Two gears turn one above the other on a fixed axle in a small servo, and we need that axle. Seats and gear bores will be made to suit its diameter.

From the top of the aluminium deck, z = 0: the deck gives 1.2 mm of depth, down to the level of the motor's face. The lower gear runs from z 0.05 to 2.45, the upper from 2.5 to 7.9. A bush holds the top from z 7.95, and the cover closes it at 9.3. The lower gear's tooth roots are only 2.49 mm across.

At stall the upper gear pushes sideways with 134 N at z 4.2 and 71 N at z 6.9, and the lower one with 37 N at z 1.5; treat all as parallel. The lower gear turns at up to 5,700 rpm, in grease. The axle goes in from above, through the lower gear, and the upper gear follows. Yearly need: 20,000.

Bending and the lower gear's thin root pull the diameter in opposite directions. With supports at z 0 and 7.95, the bush takes 139 N and the largest moment, at z 4.2, is 139 x 3.75 - 71 x 2.7 = 330 N mm. At 1.5 mm diameter that is 1,000 MPa, which hardened bearing steel carries. At 1.2 mm it would be 1,950 MPa. At 2 mm the lower gear would keep under 0.25 mm of wall at its roots; at 1.5 mm it keeps about 0.48.

So the axle is a plain 100Cr6 pin of 1.5 mm, headed from wire, hardened, and ground for the running gears. It has no shoulder or groove, because one diameter lets it pass through the lower gear into the deck.

Its length of 10.4 mm fills the space between motor and cover but for 0.1 mm, so it cannot work out. Both ends taper over 0.3 mm at 30° to find their holes, and being alike they leave no wrong way round.

The model, in OpenSCAD:

```openscad
// Centre pin. Here z = 0 is its lower end, 1.2 mm below the top of the deck.

$fn = 96;

lead_in = 0.3;  // of pins and small bores
lead_in_angle = 30;
lead_in_r = lead_in * tan(lead_in_angle);

d = 1.5;
length = 10.4;

rotate_extrude()
    polygon([
        [0, 0],
        [d / 2 - lead_in_r, 0],
        [d / 2, lead_in],
        [d / 2, length - lead_in],
        [d / 2 - lead_in_r, length],
        [0, length]
    ]);
```
